The tiller of a warehouse truck hinges between two upright cheeks, 62 mm apart, of which 400 are needed a year. Taking the hinge's axis as zero, a 16 mm pin passes there, a 10 mm pin for the gas spring passes 50 mm forward and 37 mm down, and a steel base plate lies 58 mm below, offering room from 58 mm behind to 94 mm ahead. When the lowered tiller is pressed down with 400 N at 0.4 m, it lands on the smaller pin with 3.2 kN, shared by both cheeks; a sideways push of 400 N at the hinge may fall on one cheek alone.

Each cheek is a flat plate with two holes, welded upright on the base, so I cut it by laser from S355.

Strength asks little. The smaller pin presses with 1,600 / (10 x 12) = 13 MPa, and the sideways push bends the foot with 400 x 58 / (140 x 12² / 6) = 7 MPa. The 12 mm thickness is there for the pins: it gives them long bearings, which wear slowly.

The foot is 140 mm long and stays 6 mm inside the base at each end, for the weld. From there the plate narrows to a top with 36 mm corners, 44 mm above the hinge. At least 15 mm of steel remains round the smaller hole.

Welding would pull separately finished holes out of line, so the laser cuts them 1 mm small, and both pairs are drilled and reamed to size through the welded yoke. The model shows them finished.

The model, in build123d:

```python
"""Yoke cheek. About the hinge."""

from build123d import *

PIVOT_Z = 900
YOKE_Z = 832
YOKE_T = 10
YOKE_X0, YOKE_X1, YOKE_R, CHEEK_T = -52, 88, 42, 12
HINGE_D = 16
STRUT_FOOT = (50, -37)


def outline(*corners, on=Plane.XY):
    """A sketch through corners (x, y), or (x, y, radius)."""
    turn = sum(a[0] * b[1] - a[1] * b[0] for a, b in zip(corners, corners[1:] + corners[:1]))
    with BuildSketch(on) as sketch:
        Polygon(*[c[:2] for c in (corners if turn > 0 else corners[::-1])], align=None)
        for x, y, radius in (c for c in corners if len(c) > 2):
            fillet(sketch.vertices().sort_by_distance((x, y, 0))[0], radius)
    return sketch.sketch


def holes(diameter, places, depth=None):
    with Locations(*places):
        Hole(diameter / 2, depth)


foot = YOKE_Z + YOKE_T - PIVOT_Z
with BuildPart() as cheek:
    extrude(outline((YOKE_X0, foot), (YOKE_X1, foot), (22, YOKE_R + 2, 36), (-42, YOKE_R + 2, 36)), CHEEK_T)
    holes(HINGE_D, [(0, 0)])
    holes(10, [STRUT_FOOT])

result = cheek.part
```
